The sole carries a pool cleaner's head as it slides over vinyl, tile or concrete, and clamps two flexible discs, each 2 mm thick, up against a 3 mm apron plate. With the floor as z = 0 and y forward, the discs lie on it at z = 13 and the apron's top is at z = 20; the discs have a 70 by 48 mm mouth centred at y = −7, discs and apron share four windows, 6.2 mm in x by 16 mm in y, centred at x = ±86.6, y = −21 and 6.5, and the sole must stay within x = ±100 and y = −65 to 85. It passes 1.2 l/s of water with 8 mm grit, carries up to 120 N of suction with the head's weight acting between y = 43 and 57, slides some 270 km a season in chlorinated water, and comes off without tools; 60,000 are needed a year.

Sliding wear on a soft liner calls for a tough plastic that does not scratch, so the sole is hard TPU, injection moulded. A 2.5 mm plate lies 10.5 mm above the floor, which lets 8 mm grit through until the pads have worn by 2.5 mm. Four hollow pads carry it, with 4 mm wear floors and walls of 1.9 to 2.2 mm. They bear from y = −54 to 62, which takes in the weight's line at 43 to 57. The toe and side pads ramp up at about 35 degrees to ride over joints.

Four tabs, 15 mm wide and 2.5 mm thick, pass through the windows and hook 1.1 mm over the apron at z = 20.2. Bending one clear strains it by 1.5 × 2.5 × 1.1 / 13.7² = 2.2%, easy for TPU, and a thumb can do it. The tabs stand in wells 4 mm above the floor, so wear does not reach their roots. Openings under the barbs let the mould's core form them without slides.

The model, in CadQuery:

```python
"""Sole."""

import math
import cadquery as cq

WALL = 2.5
SHEET = 2
SOLE_TOP = 13
APRON_Z = SOLE_TOP + 2 * SHEET
MOUTH = (0, -7, 70, 48)  # x, y, width, length
APRON_T = 3
APRON_TOP = APRON_Z + APRON_T
TAB_X, TAB_YS, TAB_W, TAB_T, TAB_BARB, TAB_CATCH, TAB_TOP = 89.8, (-21, 6.5), 15, 2.5, 1, APRON_TOP + 0.2, 28
TOE = 78
SOLE_REAR = [(0, -60), (35, -56.5), (68, -46), (95.5, -36)]
SOLE_EDGE = [(95.5, -36), (95.5, 30), (50, 30), (27, 44), (23, TOE + 1)]
SOLE_PADS = [(61, 0, 4, (32, -32, 14), (42, -38, 29)), (0, 0, 4, (34, 24, TOE - 15), (44, 18, TOE)), (0, 0, 4, (32, -56, -43), (42, -58, -31.5))]
TAB_WELL = (80, 4, WALL, (27, -33.5, 19), (29, -35, 29))  # the tabs' roots stand clear of what wears
PAD_CORNER, PAD_EDGE, PAD_WALL = 6, 2.5, 2.2


def mirrored(points):
    """The left image of points on the right side, in reverse order."""
    return [(-x, y) for x, y in reversed(points)]


def pad(x, low, floor, under, upper, hollow=False):
    """A pad whose nose ramps up at about 35 degrees (42 at the heel), with round corners and edges; or the room in it."""
    plate = SOLE_TOP - WALL

    def section(z, inset):
        width, rear, front = (a + (b - a) * (z - low) / (plate - low) for a, b in zip(under, upper))
        nose = inset * math.hypot(1, (upper[2] - under[2]) / (plate - low))
        plan = (
            cq.Sketch()
            .rect(width - 2 * inset, front - nose - rear - inset)
            .vertices()
            .fillet(PAD_CORNER - inset)
        )
        return plan.moved(cq.Location(cq.Vector(x, (rear + inset + front - nose) / 2, z)))

    if hollow:
        return cq.Workplane("XY").placeSketch(section(low + floor, PAD_WALL), section(SOLE_TOP, PAD_WALL)).loft(ruled=True)
    solid = cq.Workplane("XY").placeSketch(section(low, 0), section(plate, 0)).loft(ruled=True)
    return solid.faces("<Z").edges().fillet(PAD_EDGE)


def sole_pads(hollow=False):
    side, toe, heel, well = (pad(*sizes, hollow) for sizes in (*SOLE_PADS, TAB_WELL))
    return side.union(well).mirror("YZ", union=True).union(toe).union(heel)


def sole_tab(y):
    """A tab with a ramp that leads in, and a barb over the apron; pressed inward by a thumb, it frees the discs."""
    inner = TAB_X - TAB_T
    side = [(inner - 0.3, TAB_WELL[1] + 1), (TAB_X, TAB_WELL[1] + 1), (TAB_X - 0.25, TAB_CATCH), (TAB_X + TAB_BARB, TAB_CATCH), (TAB_X + TAB_BARB - 0.05, TAB_CATCH + 2.3), (TAB_X - 0.8, TAB_TOP), (inner + 0.7, TAB_TOP), (inner, TAB_TOP - 1)]
    blade = cq.Workplane("XZ", origin=(0, y, 0)).polyline(side).close().extrude(10, both=True)
    draft = (
        cq.Workplane("XY", origin=(87.5, y, 0))
        .rect(15, TAB_W)
        .workplane(offset=30)
        .rect(15 - 0.8, TAB_W - 0.8)
        .loft(ruled=True)
    )
    return blade.intersect(draft)


def barb_window(y):
    """The way for the steel under a barb."""
    side = [(TAB_X + 0.1, -1), (TAB_X + 1.8, -1), (TAB_X + 1.3, TAB_CATCH), (TAB_X - 0.25, TAB_CATCH), (TAB_X, TAB_WELL[1] + 1)]
    return cq.Workplane("XZ", origin=(0, y, 0)).polyline(side).close().extrude(TAB_W / 2 + 0.1, both=True)


mouth = (
    cq.Workplane("XY", origin=(*MOUTH[:2], SOLE_TOP - WALL))
    .rect(*MOUTH[2:])
    .extrude(WALL)
    .edges("|Z")
    .fillet(20)
)
sole = (
    cq.Workplane("XY", origin=(0, 0, SOLE_TOP - WALL))
    .spline(mirrored(SOLE_REAR)[:-1] + SOLE_REAR)
    .polyline(SOLE_EDGE + mirrored(SOLE_EDGE)[:-1])
    .close()
    .extrude(WALL)
    .cut(mouth)
    .union(sole_pads())
    .cut(sole_pads(hollow=True))
)
for y in TAB_YS:
    sole = sole.union(sole_tab(y).mirror("YZ", union=True))
for y in TAB_YS:
    sole = sole.cut(barb_window(y).mirror("YZ", union=True))

result = sole
```
